- Purpose: lead about 17 l/s of cool air past the first row of disks in a drawer to the rows behind, and locate the inner ends of that row's two dividers.
- Datum: drawer's centreline x, front face y, bottom z.
- Inner side of the air way: a sheet wall, outer face at x 27.5 from y 43 back. Ahead of that it slants toward the centreline, to about x 14.5 at y 13.
- Outer side: the disks' space begins at x 41.85.
- Below: a circuit board, top at z 7, from y 11 back, with an M3 standoff under it at x 34.85, y 24.
- Above: z 172. A nose plate covers the way from about y 23 to 46 at the wall and narrows to a point at y 34 at the disks' space; from y 12 to this plate the way is open above until the drawer's lid is over it. A cross plate lies on top from y 129 to 145.5, with a 3.3 mm hole at x 34, y 137.25; it is held down only at its outer end, x 209.
- Dividers at y 15 and 126, with tabs 3.2 x 4 at z 22 and 106, and 5 x 6 at z 158. They put about 25 N on this part, and up to 90 N upward when someone tugs at a latched disk.
- Quantity: 4,000 a year.

The neighbouring wall already closes one side, so this part needs only three: a foot, an upright and a lid, folded from 1 mm galvanised sheet. The upright stands right at the disks' space, which leaves an air way 13.35 mm wide and 163 mm high. At 17 l/s the air moves at about 8 m/s.

The upright runs from y 10 to 131, 5 mm past each divider, so that the slots for their tabs have sheet all round. The slots are 0.3 mm larger than the tabs.

The lid starts at y 34, under the nose plate, and stays 0.3 mm off the wall so that the two don't foul each other. Behind the second divider it runs on as a tongue under the cross plate, with a rivet hole. The foot has a screw hole near each divider.

Even 90 N is slight for an upright 121 mm long, so the sheet's gauge follows the rest of the drawer. The foot, though, needs both its screws: the cross plate gives way upward, so one screw at y 24 would have to take the whole pull. Even when both dividers share it, the part would tip about the board's front edge and load that screw with 90 x 59.5 / 13 = 410 N. At 3.5 mm from the screw's head to the middle of the upright, that would bend some 20 mm of the foot at about 430 MPa, and such sheet yields near 250 MPa.

So a second screw holds the foot at x 34, y 120. Even when one divider takes the whole pull, neither screw then holds more than 90 x 105 / 96 = 98 N. At the second screw the way to the upright is 4.35 mm, and the foot bends at no more than 98 x 4.35 x 6 / 20 = 130 MPa. The lid has a 7 mm hole above this screw, to let it and its driver through. The board's designer is asked for a 3.4 mm hole at x 34, y 120, and the designer of the drawer's floor for an M3 standoff under it, like the one at the front.

The part is cut by laser and bent on the brake, without tools of its own.

The part in FreeCAD (millimetres):

```python
"""Right inlet duct."""

import math

import FreeCAD as App
import Part
from FreeCAD import Vector

T = 1  # galvanised sheet; every inside bend radius is one thickness
TOP = 172
RIVET_HOLE = 3.3
SCREW_HOLE = 3.4
PLAY = 0.3
BOARD_Z = 5
BOARD_T = 2
DECK = BOARD_Z + BOARD_T
CHANNEL = 26.5  # half the clear width of the centre channel
PITCH, BAYS, ROW = 28.7, 6, 111
BANK = PITCH * BAYS
REAR_BANK_X = CHANNEL + T + BANK / 2
FRONT_BANK_X = REAR_BANK_X + PITCH / 2
FRONT_DIVIDERS = [15, 15 + ROW]
REAR_DIVIDERS = [148.5 + k * ROW for k in range(5)]
INLET_X = FRONT_BANK_X - BANK / 2
WEB = 1.6
CAP_W = 5
WEB_TABS, WEB_TAB, CAP_TAB_Z, CAP_TAB = (22, 106), 4, 158, 6
CROSS_FROM, CROSS_TO = FRONT_DIVIDERS[1] + 3, REAR_DIVIDERS[0] - 3
CROSS_Y = (CROSS_FROM + CROSS_TO) / 2
INLET_TIE_X = 34
FOOT_SCREW = 7
INLET_SCREWS = [(INLET_X - FOOT_SCREW, 24), (INLET_TIE_X, 120)]  # one near each divider
DRIVER_HOLE = 7  # lets the rear screw and its driver through the lid


def divider_slots(x, ys):
    """The slots of a wall that take the tabs of dividers and their caps."""
    slots = []
    for y in ys:
        openings = [(z, 2 * WEB + PLAY, WEB_TAB + PLAY) for z in WEB_TABS]
        openings.append((CAP_TAB_Z, CAP_W + PLAY, CAP_TAB + PLAY))
        for z, width, height in openings:
            corner = Vector(x - 4, y - width / 2, z - height / 2)
            slots.append(Part.makeBox(8, width, height, corner))
    return slots


def folded_sheet(x, z, wall_z, y_from, y_to):
    """A flat leg from x, with its outer face at z, folded into the wall as far as wall_z."""
    side = 1 if wall_z > z else -1
    bend_x, bend_z = INLET_X - 2 * T, z + side * 2 * T
    diagonal = math.sqrt(0.5)

    def point(px, pz):
        return Vector(px, y_from, pz)

    def bend_middle(radius):
        return point(bend_x + radius * diagonal, bend_z - side * radius * diagonal)

    leg_outer, leg_inner = point(x, z), point(x, z + side * T)
    outer_from, outer_to = point(bend_x, z), point(INLET_X, bend_z)
    inner_from, inner_to = point(INLET_X - T, bend_z), point(bend_x, z + side * T)
    wall_outer, wall_inner = point(INLET_X, wall_z), point(INLET_X - T, wall_z)
    outline = [
        Part.LineSegment(leg_outer, outer_from),
        Part.Arc(outer_from, bend_middle(2 * T), outer_to),
        Part.LineSegment(outer_to, wall_outer),
        Part.LineSegment(wall_outer, wall_inner),
        Part.LineSegment(wall_inner, inner_from),
        Part.Arc(inner_from, bend_middle(T), inner_to),
        Part.LineSegment(inner_to, leg_inner),
        Part.LineSegment(leg_inner, leg_outer),
    ]
    profile = Part.Face(Part.Wire([curve.toShape() for curve in outline]))
    return profile.extrude(Vector(0, y_to - y_from, 0))


def hole(x, y, z, diameter):
    """A cutter for a hole through the sheet near height z."""
    return Part.makeCylinder(diameter / 2, 8, Vector(x, y, z - 4))


x, start, end = INLET_X - T / 2, FRONT_DIVIDERS[0] - 5, FRONT_DIVIDERS[1] + 5

# Foot and wall
duct = folded_sheet(CHANNEL + T, DECK, TOP - 2 * T, start, end)

# Top flange, folded from the wall
flange = folded_sheet(CHANNEL + T + PLAY, TOP, TOP - 6, 34, end)

# Tie tab at the end of the flange
tab = Part.makeBox(
    INLET_X - 2 * T - (CHANNEL + T + PLAY),
    CROSS_TO - end,
    T,
    Vector(CHANNEL + T + PLAY, end, TOP - T),
)

duct = duct.multiFuse([flange, tab]).cut(divider_slots(x, FRONT_DIVIDERS))

# Rivet hole in the tab, screw holes in the foot, driver's hole in the lid
rivet = hole(INLET_TIE_X, CROSS_Y, TOP, RIVET_HOLE)
screws = [hole(sx, sy, DECK, SCREW_HOLE) for sx, sy in INLET_SCREWS]
driver = hole(*INLET_SCREWS[1], TOP, DRIVER_HOLE)

result = duct.cut([rivet, *screws, driver]).removeSplitter()
Part.show(result)
```
